- Holds two AA-size cells side by side on a robot car's deck. They must stay in when the car is turned over, yet come out by hand.
- Cells: 14.3 mm diameter, 49.2 to 53 mm long.
- Contacts: 2.4 mm brass eyelets through each end, one per cell. At one end of each cell is a spring, 9 mm free, 1.15 N/mm. The other contact parts take up 0.7 mm.
- The deck has two M3 holes, 47 mm apart along the cells. Countersunk M3 screws with 5.6 mm heads are in the kit.
- Room on the deck: 42 mm wide, 62 long, 28 high.
- Used indoors, with cells changed often; 20,000 a year.

Cells that stay in but come out by hand call for a material that flexes again and again, so the tray is moulded in PP.

Four wings, 15 mm long, curl over the cells and spring about 1 mm aside to let one past. Windows in the floor below them let the mould form their undersides. The sides are scooped for a finger.

Inside length is 56 mm. The longest cell leaves the spring 2.3 mm and 7.7 N; the shortest leaves 6.1 mm and 3.3 N. Two long cells push an end wall with 15.4 N at 7.2 mm above the floor. At the wall's foot, 1.6 mm thick, that is about 8 MPa with the side walls' help ignored. PP will creep a little, and the springs follow.

The eyelet holes lie across the mould's opening, so a slide at each end forms them. The screws sink into the 1.5 mm floor between the cells. The tray measures 59 × 31 × 15 mm.

The part in CadQuery (millimetres):

```python
"""Battery tray."""

import math
import cadquery as cq

SIDES = (1, -1)  # toward the two ends, along the cells
DRAFT = 1
M3_CLEAR = 3.2
TRAY_L = 59
TRAY_W = 31
TRAY_H = 15
TRAY_CORNER = 6.5
TRAY_FLOOR = 1.5
TRAY_WALL = 1
TRAY_END = 1.5
TRAY_FINGER_L, TRAY_FINGER_H, TRAY_RIB_L, TRAY_RIB_H, TRAY_SCREW_Y = 14, 6, 39, 3.5, 23.5
TRAY_SIDE_H = TRAY_H - TRAY_CORNER
WING_Y, WING_L, WING_H, WING_WINDOW_X = 17, 15, 4.8, 12.2  # curl over the cells, and spring 1 mm aside to let one past its neighbour; the floor is open under them
TRAY_SLIT, TRAY_SLIT_Z = (1.3, 5.6), 7.8
SINK_D = 5.6  # DIN 965 M3 head
CELL_D = 14.3
CELL_PITCH = 14.5
CELL_Z = TRAY_FLOOR + CELL_D / 2
EYELET_HOLE = 2.5
TRAY_INNER = TRAY_L / 2 - TRAY_END  # at the cells' height


def slope(degrees):
    return math.tan(math.radians(degrees))


half, lean = TRAY_W / 2, slope(DRAFT) * TRAY_SIDE_H
wings = [(0, s * WING_Y, 0) for s in SIDES]
floor = cq.Workplane("XY", origin=(0, 0, TRAY_FLOOR))

arc_x = half - TRAY_CORNER + TRAY_CORNER * math.sqrt(0.5)
arc_z = TRAY_SIDE_H + TRAY_CORNER * math.sqrt(0.5)
block = (
    cq.Workplane("XZ")
    .moveTo(-half, TRAY_SIDE_H)
    .lineTo(lean - half, 0)
    .lineTo(half - lean, 0)
    .lineTo(half, TRAY_SIDE_H)
    .threePointArc((arc_x, arc_z), (half - TRAY_CORNER, TRAY_H))
    .lineTo(TRAY_CORNER - half, TRAY_H)
    .threePointArc((-arc_x, arc_z), (-half, TRAY_SIDE_H))
    .close()
    .extrude(TRAY_L / 2, both=True)
)

# drawn at its wide top and narrowing down to the floor, so that its corners stay sharp
spread = slope(DRAFT) * TRAY_H
cavity = (
    cq.Workplane("XY", origin=(0, 0, TRAY_FLOOR + TRAY_H))
    .rect(
        TRAY_W - 2 * (TRAY_WALL + lean) + 2 * spread,
        2 * (TRAY_INNER - slope(DRAFT) * (CELL_Z - TRAY_FLOOR)) + 2 * spread,
    )
    .extrude(-TRAY_H, taper=DRAFT)
)

# the sides are lower than the ends, and scooped for a finger
y, scoop = TRAY_INNER + slope(DRAFT) * (TRAY_SIDE_H - CELL_Z), TRAY_FINGER_L / 2
sides = (
    cq.Workplane("YZ")
    .polyline([
        (-y - slope(DRAFT) * TRAY_H, TRAY_SIDE_H + TRAY_H),
        (-y, TRAY_SIDE_H),
        (-scoop - 2, TRAY_SIDE_H),
        (-scoop, TRAY_FINGER_H),
        (scoop, TRAY_FINGER_H),
        (scoop + 2, TRAY_SIDE_H),
        (y, TRAY_SIDE_H),
        (y + slope(DRAFT) * TRAY_H, TRAY_SIDE_H + TRAY_H),
    ])
    .close()
    .extrude(TRAY_W, both=True)
)
tray = block.cut(cavity).cut(sides)

# Four wings, and the windows through which the mould forms their undersides
cells = (
    cq.Workplane("XZ", origin=(0, 0, TRAY_SIDE_H))
    .slot2D(2 * CELL_PITCH, CELL_PITCH)
    .extrude(WING_L, both=True)
)
pair = (
    cq.Workplane("XZ", origin=(0, 0, TRAY_SIDE_H + WING_H / 2))
    .rect(TRAY_W, WING_H)
    .extrude(WING_L / 2, both=True)
    .cut(cells)
    .intersect(block)
)
window = (
    cq.Workplane("XZ")
    .polyline([
        (WING_WINDOW_X, 0),
        (CELL_PITCH + 0.1, 0),
        (CELL_PITCH, TRAY_SIDE_H),
        (WING_WINDOW_X, TRAY_SIDE_H),
    ])
    .close()
    .extrude(WING_L / 2, both=True)
)
for place in wings:
    tray = tray.union(pair.translate(place))
    tray = tray.cut(window.translate(place)).cut(window.mirror("YZ").translate(place))

rib = floor.rect(TRAY_WALL + 0.1, TRAY_RIB_L).extrude(TRAY_RIB_H, taper=DRAFT)
eyelets = (
    cq.Workplane("XZ")
    .pushPoints([(CELL_PITCH / 2, CELL_Z), (-CELL_PITCH / 2, CELL_Z)])
    .circle(EYELET_HOLE / 2)
    .extrude(TRAY_L, both=True)
)
slit = (
    cq.Workplane("XZ", origin=(0, 0, TRAY_SLIT_Z))
    .rect(*TRAY_SLIT)
    .extrude(TRAY_L, both=True)
)
tray = (
    tray.union(rib)
    .cut(eyelets)
    .cut(slit)
    .copyWorkplane(floor)
    .pushPoints([(0, s * TRAY_SCREW_Y) for s in SIDES])
    .cskHole(M3_CLEAR, SINK_D, 90)
)

result = tray
```
